An insulating case for a live brass terminal bar, on an earthed steel plate. 500 V DC; must resist flame.

Heights are from the plate; lengths from the bar's centre.

- The bar is 8 mm wide, 74 mm long and 14 mm high, with its underside at 10 mm. It goes in from the plate side.
- A separate seat closes the back. It snaps in with a barb at mid-length on each long side, 8 mm long, 2.5 to 4.5 mm high and 9.65 mm across both.
- Eight terminal screws, heads 6.5 mm across, at 8.6 mm pitch, driven from the front. Clamped head tops lie between 28 and 30 mm.
- Wires enter from one side at about 14 mm height: six small ones from the solar strings, with a seventh small way spare, and a 16 mm² cable at one end.
- Two M4 screws, heads 8 mm, 88 mm apart, hold it to the plate.
- No live screw head within a finger's reach.
- 4,000 a year.

Wells, ports and snap windows in one insulating piece call for injection moulding, in flame-retardant nylon. The pocket opens towards the plate, so bar and seat go in from the back and the mould parts at the foot. Walls are about 2 mm and drafted, but only about 1 mm round the wells, so the nylon's flame rating must hold at 0.9 mm.

The pocket's roof is at 24.2 mm, 0.2 mm over the bar. Above it a round well stands over every screw and ends at 32.5 mm, so the heads lie at least 2.4 mm down. The bores are about 7 mm, enough for a 6.5 mm head.

The ports are on one side only: 5.4 x 7.5 mm for the small wires and 9.8 x 11 mm for the cable. One slide can form them together with a snap window. The windows, 9 x 2.4 mm, leave the barbs 0.2 mm of play above and below.

Each end runs out into an ear with a 3 mm floor and a 4.5 mm hole, between sloping cheeks.

The part in build123d (millimetres):

```python
"""Bar housing."""

from math import radians, tan
from build123d import *

FERRULE, MAIN_FERRULE = 1.3, 5  # DIN 46228-4 for 2.5 and 16 mm2, as clamped
WAYS = 8
WAY_PITCH = 8.6
BAR, BAR_RISE, MAIN_HOLE, MAIN_HOLE_UP = (8, 74, 14), 10, 6.5, 5  # the brass
WIRE_HOLE, WIRE_HOLE_UP = 5.5, 6.2  # the string ways lie high, so that a screw flattens its ferrule before the head seats
WAY_Y = [(n - (WAYS - 1) / 2) * WAY_PITCH for n in range(WAYS)]
WIRE_UP = BAR_RISE + WIRE_HOLE_UP - (WIRE_HOLE - FERRULE) / 2  # the screw presses the ferrule onto the hole's floor
MAIN_UP = BAR_RISE + MAIN_HOLE_UP - (MAIN_HOLE - MAIN_FERRULE) / 2
HOUSING, HOUSING_FOOT, MOULD_DRAFT = (12, 78, 26), 3, 1
POCKET, POCKET_DRAFT = (BAR[0] + 0.2, BAR[1] + 0.6, BAR_RISE + BAR[2] + 0.2), 0.6
EAR_LENGTH, EAR_HEIGHT, CHEEK, EAR_HOLE, EAR_PITCH = 97, 9, 1.4, 4.5, 88
WELL_D, WELL_BORE, WELL_HEIGHT, PORT, MAIN_PORT = 9.2, 7.1, 6.5, (5.4, 7.5), (9.8, 11)
BARB_HEIGHT = 2
BARB_UP = 2.5
WINDOW = (9, 2.4)


def drafted(width, length, height, draft=MOULD_DRAFT):
    """A block on z = 0 that has these sizes at its top and the mould's draft below."""
    spread = 2 * height * tan(radians(draft))
    with BuildPart() as block:
        with BuildSketch():
            Rectangle(width + spread, length + spread)
        extrude(amount=height, taper=draft)
    return block.part


width, length, height = HOUSING
with BuildPart() as housing:
    add(drafted(width, EAR_LENGTH, height))
    with BuildSketch(Plane.YZ):  # the cheeks slope down to the screw ears
        Polygon((length / 2, height), (EAR_LENGTH / 2 + 1, EAR_HEIGHT), (EAR_LENGTH / 2 + 1, height), align=None)
        mirror(about=Plane.YZ)
    extrude(amount=width, both=True, mode=Mode.SUBTRACT)
    with BuildSketch(Plane.XY.offset(height)):
        Rectangle(width - 2 * CHEEK, 2 * EAR_LENGTH)
    extrude(amount=HOUSING_FOOT - height, taper=MOULD_DRAFT / 2, mode=Mode.SUBTRACT)
    add(drafted(width, length, height))
    for well in GridLocations(0, WAY_PITCH, 1, WAYS):
        with BuildSketch(Plane(well).offset(height)):
            Circle(WELL_D / 2)
        extrude(amount=WELL_HEIGHT, taper=MOULD_DRAFT)
    add(drafted(*POCKET, POCKET_DRAFT), mode=Mode.SUBTRACT)
    with BuildSketch(Plane.XY.offset(height + WELL_HEIGHT)):
        with GridLocations(0, WAY_PITCH, 1, WAYS):
            Circle(WELL_BORE / 2)
    extrude(amount=POCKET[2] - height - WELL_HEIGHT, taper=MOULD_DRAFT / 2, mode=Mode.SUBTRACT)
    with BuildSketch(Plane.YZ):  # wire ports
        with Locations(*[(y, WIRE_UP) for y in WAY_Y[:-1]]):
            RectangleRounded(*PORT, 1)
        with Locations((WAY_Y[-1], MAIN_UP)):
            RectangleRounded(*MAIN_PORT, 3)
    extrude(amount=width, mode=Mode.SUBTRACT)
    with Locations((0, 0, BARB_UP + BARB_HEIGHT / 2)):
        Box(2 * width, *WINDOW, mode=Mode.SUBTRACT)
    with GridLocations(0, EAR_PITCH, 1, 2):
        Hole(EAR_HOLE / 2)

result = housing.part
```
